Needed 600 times a year: one piece that takes the threads of a servo motor's four M6 screws and lets an M4 jack screw draw the motor outward with 350 N to tension its belt. It lies on the front face of a belt plate and is fitted from the front, over the mounted pulley and belt; from the motor's axis, the screws stand 31.8 mm out both sideways and in height and reach 6.3 mm past that face, the belt measures 50.1 mm over its back, starts 3.5 mm in front of the face and leaves inward in two parallel spans, and the jack screw pulls from the outer side, 4 mm in front of the face. With the motor outermost, posts and the jack's block stand 34 mm from its axis, up to 22 mm above and below it, and the piece must also carry the motor's protective earth from the screws to an M4 ring terminal.

The belt's spans leave on one side, so a closed ring can't go over them. I make a fork, 76 mm square, with a 53 mm gap that clears the belt's back by about 1.5 mm. Its two legs hold the four M6 threads, and a bridge behind the pulley joins them.

The bridge's back is set in to 33.5 mm from the axis over a height of 50 mm, which leaves 0.5 mm to the posts and block at full travel. That makes the bridge 7 mm deep at its middle, where the M4 jack thread passes through. Taken as a beam between the screws, it sees 350 × 63.6 / 4 = 5,570 N·mm. The 4 mm of width left beside the hole gives 4 × 7² / 6 = 32.7 mm³, so 170 MPa, below the 235 MPa yield of S235.

At 8 mm thick, the plate covers the screws' tips and centres the jack thread. It is laser-cut, then drilled and tapped in a jig. Zinc-plated steel conducts the earth to an M4 thread in the lower leg.

The model, in FreeCAD:

```python
"""Nut plate. The motor's axis is its origin; the belt leaves toward -x, and the jack screw comes from +x."""

import math

import FreeCAD as App
import Part
from FreeCAD import Vector

MOTOR_M = 6
JACK_M = 4
EARTH_M = 4
NUT_PLATE_SQ, NUT_PLATE_T, NUT_PLATE_R, NUT_PLATE_GAP = 76, 8, 2, 53  # a fork round the pulley and the belt
BRIDGE_X, BRIDGE_W = 33.5, 50  # its back is set in to clear the cover's posts
MOTOR_CIRCLE = 90
UP = Vector(0, 0, 1)
LEFT = Vector(-1, 0, 0)


def on_circle(d, angles=(45, 135, 225, 315)):
    return [(d / 2 * math.cos(math.radians(a)), d / 2 * math.sin(math.radians(a))) for a in angles]


MOTOR_SCREW_PITCH = MOTOR_CIRCLE / math.sqrt(2)


def bored(shape, mouths, way, d, depth):
    return shape.cut([Part.makeCylinder(d / 2, depth, Vector(*at), way) for at in mouths])


half = NUT_PLATE_SQ / 2
gap = NUT_PLATE_GAP / 2
bridge = BRIDGE_W / 2

outline = Part.makePolygon([
    Vector(0, gap, 0),
    Vector(-half, gap, 0),
    Vector(-half, half, 0),
    Vector(half, half, 0),
    Vector(half, bridge, 0),
    Vector(BRIDGE_X, bridge, 0),
    Vector(BRIDGE_X, -bridge, 0),
    Vector(half, -bridge, 0),
    Vector(half, -half, 0),
    Vector(-half, -half, 0),
    Vector(-half, -gap, 0),
    Vector(0, -gap, 0),
])
arc = Part.Arc(Vector(0, -gap, 0), Vector(gap, 0, 0), Vector(0, gap, 0)).toShape()
plate = Part.Face(Part.Wire(outline.Edges + [arc])).extrude(Vector(0, 0, NUT_PLATE_T))

corners = [e for e in plate.Edges if e.BoundBox.ZLength > NUT_PLATE_T / 2 and abs(e.CenterOfMass.x) > gap]
plate = plate.makeFillet(NUT_PLATE_R, corners)

plate = bored(plate, [(x, y, 0) for x, y in on_circle(MOTOR_CIRCLE)], UP, MOTOR_M, NUT_PLATE_T)  # all tapped through
plate = bored(plate, [(0, -MOTOR_SCREW_PITCH / 2, 0)], UP, EARTH_M, NUT_PLATE_T)
plate = bored(plate, [(BRIDGE_X, 0, NUT_PLATE_T / 2)], LEFT, JACK_M, BRIDGE_X)

result = plate
Part.show(result)
```
